This is one half of a robot's upper-arm link, split on the arm's mid-plane; 40 a year. From the shoulder axis, x runs to the knee at 160 mm, z across and y outward. A shoulder disc with a 35 mm pilot seats at y = 37, with four M6 on a 23 mm circle and a 4 mm dowel at radius 12. It can bring 90 N m. Turret cheeks stand at y = 40. A gearbox with flanks at y = ±32 has a 44 mm pilot on the knee axis and four M5 at x = 113 and 133, z = ±24. Its 60 mm square motor lies toward the shoulder, with plugs needing access from that end. At y = 40 a cheek takes six M4 and two 4 mm dowels on a 35.5 mm radius about the knee. The other half locates on 4 mm dowels at (34, 39.5) and (192.4, 22.7), with M4 ties at (0, ±39.5). A 5 mm cable toward the forearm crosses from the hollow to the cheek at the knee, in the other half only.

The gear motor can only go in sideways, so the half is a deep tray, open at the mid-plane. Gearbox pilot, shoulder seat and dowels must agree closely. I therefore mill it from 6061-T6, outside and seats first, then the hollow.

The hollow is 32 mm deep to suit the gearbox's flank, inside a 3.5 mm rim. The outside stops at y = 39 near the shoulder, 1 mm clear of the turret, and at 40 at the knee, where the cheek seats. The outline narrows to 86 mm between the two ends.

At the shoulder, 90 N m on screws at 11.5 mm radius is 7.8 kN, shared by the friction of four M6 and the dowel. A 38 mm boss inside thickens the floor there, which gives the M6 threads 12 mm of length.

A cut-out 20 mm deep in the rear rim forms half of the window for the motor's plugs. An 8 mm curved slot also passes through the floor at the knee. It mirrors the other half's cable slot and stays empty here.

The model, in CadQuery:

```python
"""Far link shell."""

import math
import cadquery as cq

PITCH = {3: 0.5, 4: 0.7, 5: 0.8, 6: 1, 8: 1.25, 12: 1.75}  # metric coarse
CORE = {3: 2.5, 4: 3.3, 5: 4.2, 6: 5, 8: 6.8, 12: 10.2}
CLEAR = {3: 3.4, 4: 4.5, 5: 5.5, 6: 6.6, 8: 9}
SUNK_HEAD = 2.24  # ISO 10642, times the thread
DRILL_POINT = 0.3  # times the diameter, for 118 degrees
SIDES = (-1, 1)


def polar(radius, angle, centre=(0, 0)):
    return centre[0] + radius * math.cos(math.radians(angle)), centre[1] + radius * math.sin(math.radians(angle))


def circle_of(radius, count, start=0, centre=(0, 0)):
    return [polar(radius, start + 360 * k / count, centre) for k in range(count)]


def grid(us, vs):
    return [(u, v) for u in us for v in vs]


def across(y):
    """The workplane across Y at this level; its coordinates are x and z, and it looks towards -Y."""
    return cq.Workplane("XZ", origin=(0, y, 0))


def hole(body, points, face, wall):
    """A machined hole at each (x, z); face is (level, way in along Y), wall lists (diameter, depth) from its mouth down."""
    level, inward = face
    steps = [(0, -0.3), (wall[0][0], -0.3), *wall] + ([(0, wall[-1][1])] if wall[-1][0] else [])
    profile = [(d / 2, level + inward * depth) for k, (d, depth) in enumerate(steps) if k != 2 or d != wall[1][0]]
    tool = cq.Workplane("XY").polyline(profile).close().revolve(360, (0, 0), (0, 1))
    for x, z in points:
        body = body.cut(tool.translate((x, 0, z)))
    return body


def reamed(body, points, face, d, depth, run_out=1):
    pilot = d - 0.2
    end = [(d, depth), (pilot, depth), (pilot, depth + run_out), (0, depth + run_out + DRILL_POINT * pilot)]
    return hole(body, points, face, [(d + 0.6, 0), (d, 0.3), *end])


def bored(body, points, face, d, depth):
    """A flat-bottomed seat with a lead-in."""
    return hole(body, points, face, [(d + 0.8, 0), (d, 0.4), (d, depth)])


def tapped(body, points, face, m, depth, blind=False):
    core, full = CORE[m], depth + 2 * PITCH[m]
    end = [(m, depth), (core, depth), (core, full), (0, full + DRILL_POINT * core)] if blind else [(m, depth + 0.3)]
    return hole(body, points, face, [(m, 0), *end])


def countersunk(body, points, face, m, depth):
    return hole(body, points, face, [(SUNK_HEAD * m, 0), (CLEAR[m], (SUNK_HEAD * m - CLEAR[m]) / 2), (CLEAR[m], depth + 0.3)])


LINK = 160
KNEE_BEND = 50
KNEE = (LINK, 0)

GEARBOX_HALF = 32
GEARBOX_SCREWS = grid((LINK - 27, LINK - 47), (-24, 24))
GEARBOX_PILOT = 44
CHEEK_IN = 40
PIVOT_BORE = 35
PHASE = 45
TRUNNION_SCREWS = circle_of(11.5, 4)
TRUNNION_DOWEL = polar(12, 180 - PHASE)
LINK_HALF, TRUNNION_PILOT = 39, 2
TRUNNION_FACE = LINK_HALF - TRUNNION_PILOT

LINK_R, LINK_WALL, WAIST, LINK_BOSS = (47, 45), 3.5, (100, 43), 25
LINK_TIES, LINK_WINDOW = grid([0], (-39.5, 39.5)), 40  # the elbow motor's plugs are reached through the window
KNEE_SCREWS = [polar(35.5, side * a - KNEE_BEND, KNEE) for a in (55, 115, 155) for side in SIDES]
LINK_DOWELS = [(34, 39.5), polar(39.5, 35, KNEE)]
KNEE_DOWELS = [polar(35.5, side * 135 - KNEE_BEND, KNEE) for side in SIDES]


def link_plan(inset):
    """Two circles, at the shoulder and at the knee, and what lies between them, with a waist."""
    r0, r1 = LINK_R[0] - inset, LINK_R[1] - inset
    angle = 90 - math.degrees(math.asin((r0 - r1) / LINK))
    a, b, c, d = polar(r0, angle), polar(r0, -angle), polar(r1, -angle, KNEE), polar(r1, angle, KNEE)
    plan = (
        cq.Sketch()
        .arc(a, (-r0, 0.0), b)
        .segment(b, c)
        .arc(c, (LINK + r1, 0.0), d)
        .segment(d, a)
        .assemble()
        .push([(WAIST[0], side * (WAIST[1] + 300)) for side in SIDES])
        .circle(300 + inset, mode="s")
        .reset()
    )
    if inset:
        plan = plan.push(LINK_TIES + LINK_DOWELS).circle(6, mode="s").reset()
    # the ends run tangentially into the flanks close to x = 0 and x = LINK; all other corners are sharp
    return (
        plan.clean()
        .reset()
        .vertices()
        .filter(lambda v: min(abs(v.X), abs(v.X - LINK)) > 1)
        .fillet(5 if inset else 40)
        .reset()
    )


shell = across(0).placeSketch(link_plan(0)).extrude(-CHEEK_IN)
shell = shell.cut(cq.Workplane("XY", origin=(-60, LINK_HALF, -60)).box(155, 50 - LINK_HALF, 120, centered=False))
shell = shell.cut(across(0).placeSketch(link_plan(LINK_WALL)).extrude(-GEARBOX_HALF))
shell = shell.union(across(LINK_BOSS).circle(38 / 2).extrude(LINK_BOSS - GEARBOX_HALF))

window = (
    across(0)
    .moveTo(*polar(30, 112))
    .threePointArc(polar(30, 180), polar(30, 248))
    .lineTo(*polar(60, 248))
    .threePointArc(polar(60, 180), polar(60, 112))
    .close()
    .extrude(-LINK_WINDOW / 2)
)
shell = shell.cut(window)

outside, joint = (CHEEK_IN, -1), (0, 1)
shell = bored(shell, [KNEE], outside, GEARBOX_PILOT, CHEEK_IN - GEARBOX_HALF + 0.3)

start, middle, end = (a - KNEE_BEND for a in (-34, 0, 34))
cable_way = (
    across(GEARBOX_HALF)
    .moveTo(*polar(33, start, KNEE))
    .threePointArc(polar(33, middle, KNEE), polar(33, end, KNEE))
    .threePointArc(polar(4, end + 90, polar(37, end, KNEE)), polar(41, end, KNEE))
    .threePointArc(polar(41, middle, KNEE), polar(41, start, KNEE))
    .threePointArc(polar(4, start - 90, polar(37, start, KNEE)), polar(33, start, KNEE))
    .close()
    .extrude(GEARBOX_HALF - CHEEK_IN)
)
shell = shell.cut(cable_way)

# trunnion seat
shell = bored(shell, [(0, 0)], (LINK_HALF, -1), PIVOT_BORE + 0.05, TRUNNION_PILOT)
shell = tapped(shell, TRUNNION_SCREWS, (TRUNNION_FACE, -1), 6, TRUNNION_FACE - LINK_BOSS)
shell = reamed(shell, [TRUNNION_DOWEL], (TRUNNION_FACE, -1), 4, 5)

# knee
shell = countersunk(shell, GEARBOX_SCREWS, outside, 5, CHEEK_IN - GEARBOX_HALF)
shell = tapped(shell, KNEE_SCREWS, outside, 4, CHEEK_IN - GEARBOX_HALF)
shell = reamed(shell, KNEE_DOWELS, outside, 4, 5)

# joint with the near shell
shell = reamed(shell, LINK_DOWELS, joint, 4, 5)
shell = tapped(shell, LINK_TIES, joint, 4, 11.5, blind=True)

result = shell
```
